Each of a machine's two moving tables drags a cable chain along its outer side. The chain's moving end must be held to the table.

Datum: the underside of the table's outer edge, at the bracket's middle; x outward, y along the edge.
- Table edge: upright face 8 mm high, with M4 threads 4 mm up at y = ±12. A fixture plate, flush with the edge, lies on it up to 18 mm.
- Chain end: 32 mm wide, 40 mm long, with its underside 27 mm up and its centre line at x = 18. Two M3 screws go down through it 10 mm from one end, 6 mm either side of that line.
- That end points to the rear on both tables, so left and right are mirror images. One piece should fit both.
- Pull of chain, tubes and leads: about 10 N.
- The nearest fixed part to the side stands 77 mm out. Below, the chain's fixed run lies on the deck, its top 25 mm under the datum.
- 400 a year.

The chain sits higher than the table's edge and beside it, so the bracket is a plain angle: one leg down the edge, one shelf outward. Galvanised sheet of 2 mm, laser-cut and folded once, needs no coating. At 10 N and 18 mm the moment is only 0.18 N m; 2 mm is there to hold clinch nuts.

- The shelf is 34 mm deep and 40 mm long, so the chain end lies on it over its full length and 30 mm of its 32 mm width. The other 2 mm are over the rounding of the bend.
- The upright leg is 30 mm high and passes the fixture plate's edge. It is flat, so it has no gap to a flush plate: one that stands 0.1 mm proud of the table already jams against the leg or tilts it. The plate's designer is therefore asked to set its edge back 0.5 mm, over 25 mm either side of the bracket's middle, and to do so on both sides, so that one plate still fits either table. The leg then bears on the table's edge alone, and a plate 0.1 mm proud still clears it by 0.4 mm. Two 4.5 mm holes meet the table's threads at y = ±12.
- The chain's screws come from above, where a loose nut below would be hard to hold. So the shelf takes M3 clinch nuts in 4.2 mm holes.
- There are four such holes, 10 mm either side of the middle, though only two are used. With them the same bracket, turned round, fits either table.

CAD program (build123d, mm):

```python
"""Table chain bracket. Its origin is on the shelf's top, 27 mm above the brief's datum; x and y are as in the brief."""

from build123d import *

UP = (0, 0, 1)
LEFT = (-1, 0, 0)
CUT = Mode.SUBTRACT
CLEAR = {3: 3.4, 4: 4.5, 5: 5.5, 6: 6.6, 8: 9}
CLINCH = {3: (4.2, 6.3, 1.5), 4: (5.4, 7.9, 2), 5: (6.4, 8.7, 2)}  # self-clinching nuts: hole, body, height
DECK_Z = 910
BLOCK_H = 13
RIB_H = 11
CARRIAGE_T = 7
CARRIAGE_Z = RIB_H + BLOCK_H
BEARER_H = 10
SADDLE_Z = CARRIAGE_Z + CARRIAGE_T + BEARER_H
TABLE_X = 185
LINK = 20
CHAIN_W = 32
Y_CHAIN_X = 353
Y_CHAIN_TOP = 978
BRACKET_T, BRACKET_SCREWS = 2, 12
TABLE_W = 300
TABLE_T = 8
TABLE_Z = DECK_Z + SADDLE_Z


def both(half, middle=0):
    return (middle - half, middle + half)


def grid(x, y, z):
    """Every point of these coordinates; each is a number or several."""
    xs, ys, zs = (v if isinstance(v, (tuple, list)) else (v,) for v in (x, y, z))
    return [(a, b, c) for a in xs for b in ys for c in zs]


def facing(points, way=UP):
    """A place at each point, with its z along way."""
    return [Plane(origin=p, z_dir=way).location for p in points]


def boss(points, way, d, length, mode=Mode.ADD):
    with Locations(*facing(points, way)):
        Cylinder(d / 2, length, align=(Align.CENTER, Align.CENTER, Align.MIN), mode=mode)


def drill(points, way, d, depth):
    """Holes from points on a face that looks along way."""
    boss(points, -Vector(way), d, depth, CUT)


def folded(plane, line, t, width):
    """Bent sheet, inner radius t, centred on the plane: one face follows line, and the metal lies to its left."""
    ways = [(Vector(b) - Vector(a)).normalized() for a, b in zip(line, line[1:])]
    lefts = [Vector(-w.Y, w.X) for w in (ways[0], *ways, ways[-1])]
    other = [Vector(p) + (a + b) * (t / (1 + a.dot(b))) for p, a, b in zip(line, lefts, lefts[1:])]
    with BuildSketch(plane) as section:
        Polygon(*line, *[(p.X, p.Y) for p in reversed(other)], align=None)
        for k in range(1, len(line) - 1):
            inner, outer = (other[k], line[k]) if ways[k - 1].cross(ways[k]).Z > 0 else (line[k], other[k])
            fillet(section.vertices().sort_by_distance(inner)[0], t)
            fillet(section.vertices().sort_by_distance(outer)[0], 2 * t)
    extrude(section.sketch, width / 2, both=True)


CHAIN_HOLES = grid(LINK / 2, both(6), 0)

reach, drop = Y_CHAIN_X - TABLE_X - TABLE_W / 2, Y_CHAIN_TOP - TABLE_Z
with BuildPart() as part:
    folded(Plane.XZ, [(reach + CHAIN_W / 2, 0), (0, 0), (0, -drop - 3)], BRACKET_T, 2 * LINK)
    drill(grid(0, both(BRACKET_SCREWS), TABLE_T / 2 - drop), LEFT, CLEAR[4], BRACKET_T)
    drill([(reach + y, side * (LINK - x), 0) for x, y, _ in CHAIN_HOLES for side in (-1, 1)], UP, CLINCH[3][0], BRACKET_T)

result = part.part
```
